This wall closes the rear of a scrubber's frame, above the driver's platform, and keeps the two side plates square to each other when one rear wheel hits a kerb.

Measure from the floor and the centreline. The side plates end here, 552 mm apart over their outer faces. The platform's top is at 250 mm. Three things need a way through:

1. The battery, which slides out to the rear: 441 mm wide over its screw heads, up to 772 mm over its lifting eyes. Its runners pass too, 221 mm out, underside at 496 mm.
2. Hands, to the electronics on a shelf at 785 mm: at least 480 × 115 mm. A hatch shuts against a 12 mm wide frame round this opening.
3. A 45 mm suction hose, centred 30 mm to the right at 312 mm, which shifts a little.

The battery's weight stays on its runners. Yearly need: 300.

A flat sheet in its own plane is the lightest way to hold two side plates square, and the battery puts no weight on it. So 2 mm S235 is enough, laser-cut without a bend. It is 552 mm wide, covers the rear edges of both side plates and is welded to them. It runs from the platform at 250 mm up to 950 mm.

The battery window is 454 mm wide, from 493 to 779 mm: 6 mm beside the runners, 3 mm under them and 7 mm over the lifting eyes. Above it, the 500 × 123 mm window starts at 798 mm, which leaves the shelf's edge covered and room for the hatch frame all round. The strip between the two windows is only 19 mm high, but the shelf backs it. The hose gets a window of 150 × 88 mm with 15 mm corners, so that it can shift sideways.

At the sides, 49 mm of sheet remains beside the battery, and 26 mm beside the upper window, to carry the racking load.

The model, in CadQuery:

```python
"""Bulkhead."""

import cadquery as cq

BAY_X = 276
PLATFORM_Z = 250
RAIL_Z = (436, 496)
BULKHEAD_Y = 1335
RUNNER_X = 221


def rectangle(u0, u1, v0, v1, r=0):
    plate = (
        cq.Workplane("XZ", origin=((u0 + u1) / 2, BULKHEAD_Y + 2, (v0 + v1) / 2))
        .rect(u1 - u0, v1 - v0)
        .extrude(2)
    )
    return plate.edges("|Y").fillet(r) if r else plate


BAY_WINDOW = rectangle(-250, 250, 798, 921, 10)

bulkhead = rectangle(-BAY_X, BAY_X, PLATFORM_Z, 950)
for window in (
    BAY_WINDOW,
    rectangle(-RUNNER_X - 6, RUNNER_X + 6, RAIL_Z[1] - 3, 779, 3),
    rectangle(-75, 75, 268, 356, 15),
):
    bulkhead = bulkhead.cut(window)

result = bulkhead
```
